The open front of a welded battery case needs a member across its top. It joins two corner posts and gives the front panel and the cover something to screw to.

Datum: middle of the case's top front edge, on the panel's rear face; mm.

- Each post has a flat tab 1.5 below the datum, from 197 to 210 either side of the middle and from 8 to 40 back.
- The posts' front flanges start 180 from the middle and fill the space outside that.
- Panel screws, M3: 69 either side, 8.15 down.
- Cover screws, M3, from above: at the middle and 181 either side, 10 back.
- No hand reaches behind the screws once the case is closed.
- A pull on a handle can load one post top with 400 N forward.
- 3,000 a year, indoors.

Two rows of screws at right angles call for an angle. I cut it from 1.5 mm DC01 and bend it once, at a 1.5 mm inside radius; 1.5 mm also fills the height above the post tabs.

The front lip is 16 mm deep and 356.1 mm long, so it ends 2 mm short of each post flange. The top flange runs on to 424.1 mm and lies on the tabs. It reaches 26 mm back, which leaves about 13 × 18 mm of flat overlap at each end for spot welds. Even a single 5 mm spot would see only 400 / 19.6 = 20 MPa.

All five screw points are 4.2 mm holes for pressed-in M3 nuts, since nobody can hold a loose nut there. The holes keep at least 3 mm from the bend, so they can be cut in the flat.

The part in FreeCAD (millimetres):

```python
"""Top rail. Its origin is the middle of the front top edge."""

import math

import FreeCAD as App
import Part
from FreeCAD import Vector

WIDTH = 432.5
HEIGHT = 166
COVER = 1
SKIN = 1.2
FRAME = 1.5
PLATE = 2
COAT_ROOM = 0.2  # between frame and cover
IN_X = WIDTH / 2 - COVER - COAT_ROOM
IN_Z = HEIGHT - COVER
MID_Z = (SKIN + IN_Z - FRAME) / 2
LIP = 16
FLANGE = 22
POST_LIP = 35
POST_X = IN_X - POST_LIP
INNER_X = 69
EDGE_Z = 74.5
RAIL_SCREWS = [(s * INNER_X, MID_Z + EDGE_Z) for s in (-1, 1)]
TOP_SCREWS = [(k * 181, 12) for k in (-1, 0, 1)]
CLINCH = {3: (4.2, 6.3, 1.5), 4: (5.4, 7.9, 2), 6: (8.7, 11, 4)}  # shank, body, height


def section(x, lip, flange, t):
    """Sheet of thickness t with a lip down and a flange back, bent at an inside radius of t."""
    def bend(radius):
        """The middle of a bend's arc."""
        d = radius * math.sqrt(0.5)
        return Vector(x, 2 * t - d, -2 * t + d)

    a = Vector(x, 0, -lip)
    b = Vector(x, 0, -2 * t)
    c = Vector(x, 2 * t, 0)
    d = Vector(x, flange, 0)
    e = Vector(x, flange, -t)
    f = Vector(x, 2 * t, -t)
    g = Vector(x, t, -2 * t)
    h = Vector(x, t, -lip)
    edges = [
        Part.LineSegment(a, b),
        Part.Arc(b, bend(2 * t), c),
        Part.LineSegment(c, d),
        Part.LineSegment(d, e),
        Part.LineSegment(e, f),
        Part.Arc(f, bend(t), g),
        Part.LineSegment(g, h),
        Part.LineSegment(h, a),
    ]
    return Part.Face(Part.Wire([edge.toShape() for edge in edges]))


t = FRAME
half = POST_X - 2
rail = section(-half, LIP, FLANGE + 4, t).extrude(Vector(2 * half, 0, 0))

half = IN_X - 2 * t
rail = rail.fuse(Part.makeBox(2 * half, FLANGE + 4 - 2 * t, t, Vector(-half, 2 * t, -t))).removeSplitter()

radius = CLINCH[3][0] / 2
holes = [Part.makeCylinder(radius, t, Vector(x, 0, z - IN_Z), Vector(0, 1, 0)) for x, z in RAIL_SCREWS]
holes += [Part.makeCylinder(radius, t, Vector(x, y - PLATE, -t)) for x, y in TOP_SCREWS]
rail = rail.cut(holes)

result = rail
Part.show(result)
```
